Please design the body that joins both end shields of a servo motor and holds its stator. 3,000 a year; other lengths will follow.

Stations run from the front face; the rear face is at 242 mm. Left and right are as seen from the rear.
- Stator: steel, 90.1 +0.095/0 across, from 39 to 159.05, with a notch 4.1 wide and 2 deep along its underside. It reacts 24 N m, also at 110 °C. Once it is in, resin is cast round it under vacuum, and fills the notch too.
- Front shield: spigot 90.94, 9 long, four M6. Rear shield: spigot 87.94, 8 long, four M4. Both screw sets at ±26.5 across, ±43.4 up.
- On top: two connector feet, 26 square, at 182 (17 left) and 217 (17 right), each with four M2.5 on a 19.8 square. A plug 15 across must pass.
- Rating plate: 2 mm rivets at 108 and 188, 19 right.

Stay inside a 100 mm square, and clear 15 mm bolt heads at 45 degrees on a 115 mm circle. IP65.

The section is the same all along and several lengths are wanted, so I extrude it in 6063-T6 and saw it to 242 mm. It is 99 over four flats, 63 wide. Between them the body is round at 49.4 mm radius, 8.1 mm from the bolts' centres.

All bores are cut in one chucking: 91 in front, 90 K7 for the stator, 88 behind. The stack drops in from the front, with the housing at 180 °C, and stops on the 1 mm step. The fit is 0.09 to 0.22 tight, but 90 K of warming takes 0.09 of it. Two reamed 4 mm holes in the underside, at 49 and 139, therefore take dowels that stand in the notch. Each carries about 270 N.

The M6 threads keep 2.0 mm of wall to the corner recess. All threads and rivet holes are blind, so they open no way for water. The dowel holes do go through the wall, and rely on the resin in the notch to seal them. The two 17 mm holes pass the plug with room for a sleeve.

CAD program (build123d, mm):

```python
"""Housing."""

import functools
import math
from build123d import *

LEAD_IN = 0.5  # chamfer of bores, spigots and seats
FLANGE_THICK = 8  # stations, HOUSING_END and STACK_AT count from the motor's flange face, so far ahead of the housing's front face
TIE_ACROSS = 26.5  # the screws that hold both shields
TIE_UP = 43.4
TIE_PLACES = [(a * TIE_ACROSS, b * TIE_UP) for a, b in ((1, 1), (-1, 1), (-1, -1), (1, -1))]
FRONT_SPIGOT_D = 91
HOUSING = 99  # over the flats, and over the roots of the corner recesses
HOUSING_FLAT = 63
HOUSING_END = 250
HOUSING_LENGTH = HOUSING_END - FLANGE_THICK
HOUSING_EDGE = 0.8
HOUSING_ROOT = 2.5
REAR_SPIGOT_D = 88  # the housing's bore behind the stator
FACE_THREAD_DEPTH = 14
REAR_THREAD_DEPTH = 9.5
TOP_THREAD_DEPTH, TOP_DRILL_DEPTH = 3.9, 4.6  # blind, since they lie outside the gaskets
LEAD_HOLE = 17
STATOR_PINS = (57, 147)  # stations of two dowels in the underside, which clock the stator and take its torque
PIN_D = 4
PIN_LENGTH = 6
POWER_AT = (190, -17)  # station, across
SIGNAL_AT = (225, 17)
BASE_PITCH = 19.8
BASE_HOLES = [(a * BASE_PITCH / 2, b * BASE_PITCH / 2) for a in (-1, 1) for b in (-1, 1)]
PLATE_AT = (156, 19)  # station, across
RIVET_PITCH = 80
RIVET_D = 2
RIVET_HOLE_DEPTH = 5
STATOR_SHEET, STATOR_LAMINATIONS = 0.35, 343  # thin, since ten poles make 250 Hz
STACK_AT = 47
STACK = STATOR_LAMINATIONS * STATOR_SHEET
STACK_END = STACK_AT + STACK
STATOR_D = 90
UPRIGHT = (Align.CENTER, Align.CENTER, Align.MIN)


def lean(height, angle):
    return height * math.tan(math.radians(angle))


def half_section(*corners, plane=Plane.XZ):
    """A closed outline through (radius, z) corners; a third number rounds that corner."""
    with BuildSketch(plane) as section:
        Polygon(*[corner[:2] for corner in corners], align=None)
        for corner in corners:
            if len(corner) == 3:
                fillet(section.vertices().sort_by_distance((*corner[:2], 0))[0], corner[2])
    return section.sketch


def drilled(d, depth, thread=None, thread_depth=0):
    """The half section of a blind hole with a 140 degree point, going down from z = 0."""
    mouth = [(thread / 2, 0), (thread / 2, -thread_depth), (d / 2, -thread_depth)] if thread else [(d / 2, 0)]
    return half_section((0, 0), *mouth, (d / 2, -depth), (0, -depth - lean(d / 2, 20)))


def blind_hole(d, depth, thread=None, thread_depth=0):
    with BuildPart() as hole:
        revolve(drilled(d, depth, thread, thread_depth), Axis.Z)
    return hole.part


def housing_outline():
    """Four flats, and a recess at each corner that clears the mounting bolts."""
    with BuildSketch() as outline:
        Rectangle(HOUSING, HOUSING_FLAT)
        Rectangle(HOUSING_FLAT, HOUSING)
        Circle(HOUSING / 2 - 0.1)
        fillet([v for v in outline.vertices() if math.hypot(v.X, v.Y) < HOUSING / 2], HOUSING_ROOT)
        fillet([v for v in outline.vertices() if max(abs(v.X), abs(v.Y)) > HOUSING / 2 - 0.01], HOUSING_EDGE)
    return outline.sketch


LEAD_HOLES = [(across, station - FLANGE_THICK) for station, across in (POWER_AT, SIGNAL_AT)]
BASE_THREADS = [(x + a, z + b) for x, z in LEAD_HOLES for a, b in BASE_HOLES]
RIVET_HOLES = [(PLATE_AT[1], PLATE_AT[0] - FLANGE_THICK + side * RIVET_PITCH / 2) for side in (-1, 1)]


@functools.cache
def make_housing():
    """Origin: the middle of the front face. The stator goes in from the front, up to the step."""
    front, seat, rear = FRONT_SPIGOT_D / 2, STATOR_D / 2, REAR_SPIGOT_D / 2
    seat_from, seat_to = STACK_AT - FLANGE_THICK, STACK_END - FLANGE_THICK
    on_top = lambda places: [Location((x, HOUSING / 2, z), (-90, 0, 0)) for x, z in places]
    with BuildPart() as housing:
        extrude(housing_outline(), HOUSING_LENGTH)
        revolve(half_section(
            (0, 0), (front + LEAD_IN, 0), (front, 3 * LEAD_IN), (front, seat_from - 3), (seat, seat_from - 1), (seat, seat_to), (rear, seat_to),
            (rear, HOUSING_LENGTH - 3 * LEAD_IN), (rear + LEAD_IN, HOUSING_LENGTH), (0, HOUSING_LENGTH)), Axis.Z, mode=Mode.SUBTRACT)
        with Locations(*[Location((x, y, 0), (180, 0, 0)) for x, y in TIE_PLACES]):
            add(blind_hole(5, FACE_THREAD_DEPTH + 3, 6, FACE_THREAD_DEPTH), mode=Mode.SUBTRACT)
        with Locations(*[(x, y, HOUSING_LENGTH) for x, y in TIE_PLACES]):
            add(blind_hole(3.3, REAR_THREAD_DEPTH + 1.5, 4, REAR_THREAD_DEPTH), mode=Mode.SUBTRACT)
        with Locations(*on_top(LEAD_HOLES)):
            Cylinder(LEAD_HOLE / 2, HOUSING / 2, mode=Mode.SUBTRACT)
        with Locations(*on_top(BASE_THREADS)):
            add(blind_hole(2.05, TOP_DRILL_DEPTH, 2.5, TOP_THREAD_DEPTH), mode=Mode.SUBTRACT)
        with Locations(*on_top(RIVET_HOLES)):
            add(blind_hole(RIVET_D, RIVET_HOLE_DEPTH), mode=Mode.SUBTRACT)
        with Locations(*[Location((0, -HOUSING / 2, station - FLANGE_THICK), (-90, 0, 0)) for station in STATOR_PINS]):
            Cylinder(PIN_D / 2, PIN_LENGTH, align=UPRIGHT, mode=Mode.SUBTRACT)  # H7
    return housing.part


result = make_housing()
```
